A folded stainless tray, 1 mm thick, hangs by its front wall from an oven drawer's door. Its corners are open, so the front wall alone is too weak. This part reinforces it.

- Datum: middle of the tray and top of its floor, in mm.
- Inside width 298; walls 29 high; the fold at the floor has an inside radius of 1.
- Four M4 screws hold front wall and brace to the door, at x ±80 and ±135, 21 up.
- When the open drawer is pulled against its stops, each side wall brings up to 100 N to the front.
- The tray reaches 280 °C and grows about 0.6 at the outer screws; the screws hardly move.
- Boards lie on the floor, so it must stay free.
- Flux fumes. 2,000 a year.

The brace has the same heat and growth as the tray, so it is 304 too: a U of 3 mm sheet, laser cut and folded twice.

Its web lines the whole front wall, 298 wide. Its legs run 25 mm back along the side walls and tie the open corners together, with enough lap for spot welds. It is 27 high and starts 2 mm above the floor, clear of the tray's fold, and ends level with the walls.

With each side's 100 N taken by the outer screw, 14 mm from the wall, the web sees 1,400 N mm. At the screw hole, 21.5 mm of its height remains: 1,400 / (21.5 x 3² / 6) = 43 MPa. At 280 °C 304 yields at about 113 MPa. A 2 mm web would see 98 MPa, with only 15% in hand. If the door flexes, the inner screws take more and stress rises: 4 N a side moved to them, 55 mm further in, adds 220 N mm and would bring a 2 mm web to yield. The 3 mm web reaches yield only once about 40 N a side has moved. But the handle pulls at x ±64, nearest the inner screws: if they took all 100 N, 69 mm from the wall, even 3 mm would see 6,900 / (21.5 x 3² / 6) = 214 MPa. How the screws share the pull is still to be tested: with more than 40 N a side on the inner ones, 3 mm is too thin as well. All four holes are 5.5 mm, which allows 0.75 each way for growth.

The model, in build123d:

```python
"""Tray brace. It lines the tray's front, ties the sides to it, and spreads the handle's pull.

Drawn where it sits in the shut oven: y runs back from the door, z up, and the brief's datum lies at (0, 142.6, 61).
"""

from build123d import *

BACK = (0, 1, 0)
UP, DOWN = (0, 0, 1), (0, 0, -1)
SIDES = (1, -1)
CASE_T = 1
NOTCH = 20  # depth of the recess in the oven's front, which takes the drawer's door
WINDOW_Z = 130
SEAL_GAP = 2.4
PLATE_T = 1.2
PLATE_BACK = NOTCH - SEAL_GAP
PLATE_FRONT = PLATE_BACK - PLATE_T
BUSH_L = 9
POST_L = PLATE_FRONT - CASE_T - BUSH_L
POST_X, PANE_POST_X, HANDLE_POST_X = 135, 92, 80  # across the door; the tray's screws are at the first and the last, and the last is beside the handle
TRAY_HOLE = 5.5  # the tray grows by 0.6 at its outer screws
HANDLE_Z = 82
TRAY_W = 300
TRAY_H = 30
TRAY_T = 1
TRAY_Z = 60
BRACE_T, BRACE_LEG, BRACE_H = 3, 25, 27  # 2 mm sheet would yield once 4 N a side moves to the inner screws


def seat(at, way):
    """The place of a fastener: where it bears, and the way its head points."""
    return Plane(at, z_dir=way).location


def raised(seats, height):
    return [place * Pos(0, 0, height) for place in seats]


BUSH_SEATS = [seat((s * x, CASE_T + POST_L, z), BACK) for x, z in ((PANE_POST_X, WINDOW_Z), (POST_X, WINDOW_Z), (POST_X, HANDLE_Z), (HANDLE_POST_X, HANDLE_Z)) for s in SIDES]
TRAY_SEATS = raised(BUSH_SEATS[4:], BUSH_L + PLATE_T + TRAY_T)


def pierce(seats, d, depth=3):
    with Locations(*seats):
        Hole(d / 2, depth)


def bent(plane, t, *path):
    """Section of a bent strip. The corners (u, v) follow one face, with the metal on their left; a third number is an inside radius other than t."""
    face = [Vector(c[:2]) for c in path]
    lefts = [Vector(UP).cross(b - a).normalized() for a, b in zip(face, face[1:])]
    other = [p + (m + n) * (t / (1 + m.dot(n))) for p, m, n in zip(face, [lefts[0], *lefts], [*lefts, lefts[-1]])]
    with BuildSketch(plane) as section:
        Polygon(*face, *other[::-1], align=None)
        for k in range(1, len(path) - 1):
            r = path[k][2] if len(path[k]) > 2 else t
            outer, inner = (face[k], other[k]) if lefts[k - 1].cross(lefts[k]).Z > 0 else (other[k], face[k])
            fillet(section.vertices().sort_by_distance(inner)[0], r)
            fillet(section.vertices().sort_by_distance(outer)[0], r + t)
    return section.sketch


x, y = TRAY_W / 2 - TRAY_T, PLATE_BACK + TRAY_T
with BuildPart() as brace:
    extrude(bent(Plane.XY.offset(TRAY_Z + TRAY_H), BRACE_T, (-x, y + BRACE_LEG), (-x, y), (x, y), (x, y + BRACE_LEG)), BRACE_H, dir=DOWN)
    pierce(TRAY_SEATS, TRAY_HOLE, 2 * BRACE_T)  # well through the web

result = brace.part
```
